Two beams join the upper clamps of a transformer core, one at each end. Positions are from the middle of the beam's inner face, which lies against a pad on the core.

- The clamps are 130 mm high and end up 340 mm apart. Leave 1.5 mm at each end for a shim, so that the clamps can squeeze the core first.
- Each end takes a welded-in plate, 40 × 119 × 12 mm, for two M12 bolts. These are 68 mm apart in height and 27.5 mm outward from the inner face. Their nuts, behind the plate, must be reached from outside.
- While the core is squeezed, the bolts pull the beam with 10 kN. Lifting and coil pressure then bend it upright with an estimated 460 N m.
- The core's earth strip is bolted to the inner face with M10, 65 mm along and 18 mm down.
- Indoors, dry.
- 600 a year, one design for both ends.

A channel suits this beam: its web lies flat on the core's pad, and its open side faces outward, where a spanner reaches the nuts. No standard rolled channel measures 130 × 45 × 5, so I fold it from 5 mm S235 plate, with an inside radius of 6 mm, and paint it after welding, with the earth point and both end faces masked.

The 130 mm height matches the clamps. Between the flanges, 120 mm takes the 119 mm end plates with 0.5 to spare above and below. The plates' two corners at the web must be chamfered by 8 mm, or they foul the folds. The length is 337: 340 less a shim gap at each end. A longer beam would stop the clamps before they had squeezed the core.

An 11 mm hole takes the earth bolt. The web also has an upright slot, 56 × 8, near one end.

The bolts pull 27.5 mm out from the web's inner face, so the 10 kN bends the beam as well as stretching it, to about 40 MPa at the flange tips beside the slot. The upright bending adds 460 N m / 36 cm³ = 13 MPa. The beam is therefore far from yield.

The part in build123d (millimetres):

```python
"""End beam. A folded channel between the upper clamps, its back on x = 0, with a slot and the hole for a core earth bolt."""

from build123d import *

CLEAR = {4: 4.5, 6: 6.6, 8: 9, 10: 11, 12: 13.5}
CLAMP_Y = 170
UPPER_H = 130
END_FLANGE, END_T = 45, 5
END_DRAW = 1.5  # left between end beam and clamp once the yoke is squeezed, and filled by a shim picked to suit
END_Y = CLAMP_Y - END_DRAW
END_SLOT_Y, END_SLOT_Z, END_SLOT_L, END_SLOT_W = 117, 8, 56, 8
CORE_EARTH_Y, CORE_EARTH_Z = 65, -18  # from the middle of the end beam


def channel_section(web, flange, thickness):
    """A folded channel with its back on the y axis and its flanges toward +x."""
    # The folds are drawn sharp, without their radii
    with BuildSketch() as section:
        Rectangle(flange, web, align=(Align.MIN, Align.CENTER))
        with Locations((thickness, 0)):
            Rectangle(flange, web - 2 * thickness, align=(Align.MIN, Align.CENTER), mode=Mode.SUBTRACT)
    return section.sketch


with BuildPart() as beam:
    with BuildSketch(Plane.XZ):
        add(channel_section(UPPER_H, END_FLANGE, END_T))
    extrude(amount=END_Y, both=True)
    with BuildSketch(Plane.YZ):
        with Locations((END_SLOT_Y, END_SLOT_Z)):
            SlotOverall(END_SLOT_L, END_SLOT_W, rotation=90)
        with Locations((CORE_EARTH_Y, CORE_EARTH_Z)):
            Circle(CLEAR[10] / 2)
    extrude(amount=END_T, mode=Mode.SUBTRACT)

result = beam.part
```
